The shoulder reducer of a robot arm is filled with grease and open at its outer end. This part shuts it, and travels with the upper arm.

Datum: the shoulder axis on the reducer's end face.
- The reducer lies in a bore of 142 mm. Twelve M5 screws on a 132 mm circle, the first at 15°, pass through this part and the reducer into the arm.
- An O-ring of 120 × 1.5 in the reducer's face seals against it.
- On the axis, a fitter must reach an M5 cap screw, head 8.5 across, to free the motor. A bought rubber cap for a 13 mm hole closes that way.
- A plastic cover needs an M4 thread at (0, 66).
- The cover leaves 12 mm above the reducer's face, for this part and the screw heads.

The screws clamp this plate under their heads, while the shoulder's torque goes from the reducer straight into the arm. So the plate only has to stay flat over the O-ring and spread the heads.

I laser-cut it from 5 mm 6061-T6. It weighs about 0.21 kg; steel of the same size would put 0.6 kg on a moving arm. With heads 5 mm high, the stack takes 10 of the 12 mm.

The disc is 141.5 mm across, 0.25 mm clear of the bore all round, and the twelve holes are 5.5 mm. The middle hole is reamed to 13 mm, because the rubber cap seals on its wall. The M4 thread goes through the full 5 mm, midway between two of the clamping screws.

CAD program (FreeCAD, mm):

```python
"""End plate."""

import math
import FreeCAD as App
import Part
from FreeCAD import Vector

CENTRE = ((0, 0),)
CLEAR = {2.5: 2.9, 3: 3.4, 4: 4.5, 5: 5.5, 6: 6.6, 10: 11}


def polar(r, angle, about=(0, 0)):
    return about[0] + r * math.cos(math.radians(angle)), about[1] + r * math.sin(math.radians(angle))


def bolt_circle(d, count, first=0, about=(0, 0)):
    return [polar(d / 2, first + 360 * k / count, about) for k in range(count)]


def drill(spots, d, depth):
    return [Part.makeCylinder(d / 2, depth, Vector(x, y, 0)) for x, y in spots]


SIZE_32_RING_D = 142
SIZE_32_RING_PCD = 132
SIZE_32_RING_SCREWS = 12
END_PLATE = 5
SHOULDER_CAP_LOW_SCREW = (0, -66)

end_plate_tap = drill([(0, -SHOULDER_CAP_LOW_SCREW[1])], 4, END_PLATE)
end_plate_blank = Part.makeCylinder((SIZE_32_RING_D - 0.5) / 2, END_PLATE)
end_plate_holes = drill(bolt_circle(SIZE_32_RING_PCD, SIZE_32_RING_SCREWS, 15), CLEAR[5], END_PLATE)
end_plate_port = drill(CENTRE, 13, END_PLATE)  # the wave generator's screw is undone through it, to change the motor

result = end_plate_blank.cut(end_plate_holes + end_plate_tap + end_plate_port)
Part.show(result)
```
